- Closes the knee end of a sheet-steel drive housing, takes the thrust of a linear actuator and carries the rear of a calf trough.
- Datum: the housing floor's upper face, at its open end, mid-width.
- Housing: walls 159.8 mm apart inside, 51.5 mm high at this end, with 1.5 mm inside bend radii. Welding is possible.
- Two 3 mm ears hold the actuator's tail pin. They stand 10.25 mm each side of the middle, and each has a locating tab 20 mm high, centred 23.5 mm above the floor.
- Thrust at the pin: up to 480 N, either way.
- The trough's underside is 69.5 mm above the floor. Its M4 screws come from above, 16 mm in from the end and 37 mm each side of the middle. Allow 50 N on each.
- The actuator is lowered in from above and needs everything beyond 29 mm from the end clear. The middle 50 mm must stay open above for its pin and clip.
- Quantity: 2,000 a year.

Thrust and trough both end at the same place, so one piece of 3 mm S235 serves both. It is laser cut, bent once, welded into the housing and coated with it.

The wall fills the housing's width and meets its floor and both sides, so the thrust has three edges to go to. Its lower corners are cut off to clear the housing's bends. Two slots, 3.2 × 20.2 mm, locate the ears for welding with 0.2 mm of play.

A full-width shelf would shut the tail pin in. Two 16 mm tabs carry the trough instead, with 58 mm open between them. Both fold on the same line and reach 26 mm from the end, short of the actuator's way in. Each has a 5.4 mm hole for an M4 clinch nut. At 13 mm from the wall, 50 N gives 50 × 13 / 24 mm³ = 27 MPa.

CAD program (build123d, mm):

```python
"""Tail plate. Welded into the housing's knee end, it takes the actuator's push and carries the trough.

x runs toward the knee end, z up, and y = 0 is mid-width. The housing ends at x = 298; its floor's upper face is z = -136.5.
"""

from math import asin, atan2, cos, degrees, dist, hypot, radians, sin
from build123d import *

WASHER_T = 1.6
STAND_T = 2.5
STAND_Y = 85.5
HOUSING_T, HOUSING_Y, HOUSING_Z = 1.5, STAND_Y - STAND_T - WASHER_T, -138
HOUSING_REAR = 298
HOUSING_STEP = -85
HOUSING_FLOOR, HOUSING_ROOT = HOUSING_Z + HOUSING_T, HOUSING_Z + 2 * HOUSING_T
SADDLE_Y, SADDLE_W, SADDLE_L = 37, 16, 26  # two tabs of the tail plate carry the trough near its walls, and leave the tail pin open from above
SADDLE_IN, SADDLE_OUT = SADDLE_Y - SADDLE_W / 2, SADDLE_Y + SADDLE_W / 2
SADDLE_SCREWS = [(HOUSING_REAR - 16, y) for y in (-SADDLE_Y, SADDLE_Y)]
M4_NUT_HOLE = 5.4
TROUGH_Z = -67
FORK_T = 3
FORK_GAP = 17.5
FORK_Y = FORK_GAP / 2 + FORK_T
LUG_PLAY = 0.2
TAIL_PIN = (286, -113)
TAIL_FACE, SADDLE_ROOT = HOUSING_REAR - FORK_T, TROUGH_Z - 2 * FORK_T
EAR_TAB = 10


def polar(r, angle, centre=(0, 0)):
    return centre[0] + r * cos(radians(angle)), centre[1] + r * sin(radians(angle))


def straights(marks):
    """Start, end and heading of the straight run from each mark to the next."""
    runs = []
    for (x0, y0, r0), (x1, y1, r1) in zip(marks, marks[1:]):
        heading = degrees(atan2(y1 - y0, x1 - x0) - asin((r1 - r0) / hypot(x1 - x0, y1 - y0)))
        runs.append((polar(r0, heading - 90, (x0, y0)), polar(r1, heading - 90, (x1, y1)), heading))
    return runs


def track(marks, closed=False):
    """The lines and arcs through a row of marks."""
    runs = straights([*marks, marks[0]] if closed else marks)
    with BuildLine() as path:
        for start, end, _ in runs:
            Line(start, end)
        for (_, end, heading), (start, _, _) in zip(runs, runs[1:] + runs[:closed]):
            if dist(end, start) > 1e-6:
                TangentArc(end, start, tangent=polar(1, heading))
    return path.line


def outline(marks):
    with BuildSketch() as sketch:
        make_face(track(marks, closed=True).edges())
    return sketch.sketch


def bend(centre, t, angle):
    """The quarter ring of a square bend, from angle to angle + 90."""
    with BuildSketch() as sketch:
        with Locations(Location(centre, angle)):
            Circle(2 * t)
            Circle(t, mode=Mode.SUBTRACT)
            Rectangle(2 * t, 2 * t, align=Align.MIN, mode=Mode.INTERSECT)
    return sketch.sketch


def sides(half, t):
    """The planes from which the near and the far wall of a channel are extruded."""
    return Plane.XZ.offset(half - t), Plane.XZ.offset(-half)


def both_halves(marks, middle=()):
    """A symmetric run from the marks of its first half."""
    return [*marks, *middle, *[(-x, y, r) for x, y, r in reversed(marks)]]


def tail_wall():
    """Seen along x: y across, z up. Its lower corners clear the housing's bends."""
    half = HOUSING_Y - HOUSING_T
    with BuildSketch() as wall:
        add(outline(both_halves([(half - HOUSING_T, HOUSING_FLOOR, 0), (half, HOUSING_ROOT, 0), (half - 2, HOUSING_STEP - 2, 2), (SADDLE_OUT + 8, HOUSING_STEP + 8, -8),
                                 (SADDLE_OUT, SADDLE_ROOT, 0), (SADDLE_IN, SADDLE_ROOT, 0), (SADDLE_IN - 2, SADDLE_ROOT - 1, -2)])))
        with Locations(*[(side * (FORK_Y - FORK_T / 2), TAIL_PIN[1]) for side in (-1, 1)]):
            Rectangle(FORK_T + LUG_PLAY, 2 * EAR_TAB + LUG_PLAY, mode=Mode.SUBTRACT)
    return wall.sketch


def tail_saddle():
    root, edge = TAIL_FACE - FORK_T, HOUSING_REAR - SADDLE_L
    with BuildSketch() as tabs:
        with Locations((0, -SADDLE_Y), (0, SADDLE_Y)):
            add(outline([(root, -SADDLE_W / 2, 0), (root, SADDLE_W / 2, 0), (edge + 4, SADDLE_W / 2 - 4, 4), (edge + 4, 4 - SADDLE_W / 2, 4)]))
        with Locations(*SADDLE_SCREWS):
            Circle(M4_NUT_HOLE / 2, mode=Mode.SUBTRACT)
    return tabs.sketch


with BuildPart() as plate:
    with BuildSketch(Plane.YZ.offset(TAIL_FACE)):
        add(tail_wall())
    extrude(amount=FORK_T)
    with BuildSketch(*sides(SADDLE_OUT, SADDLE_W)):
        add(bend((TAIL_FACE - FORK_T, SADDLE_ROOT), FORK_T, 0))
    extrude(amount=SADDLE_W)
    with BuildSketch(Plane.XY.offset(TROUGH_Z - FORK_T)):
        add(tail_saddle())
    extrude(amount=FORK_T)

result = plate.part
```
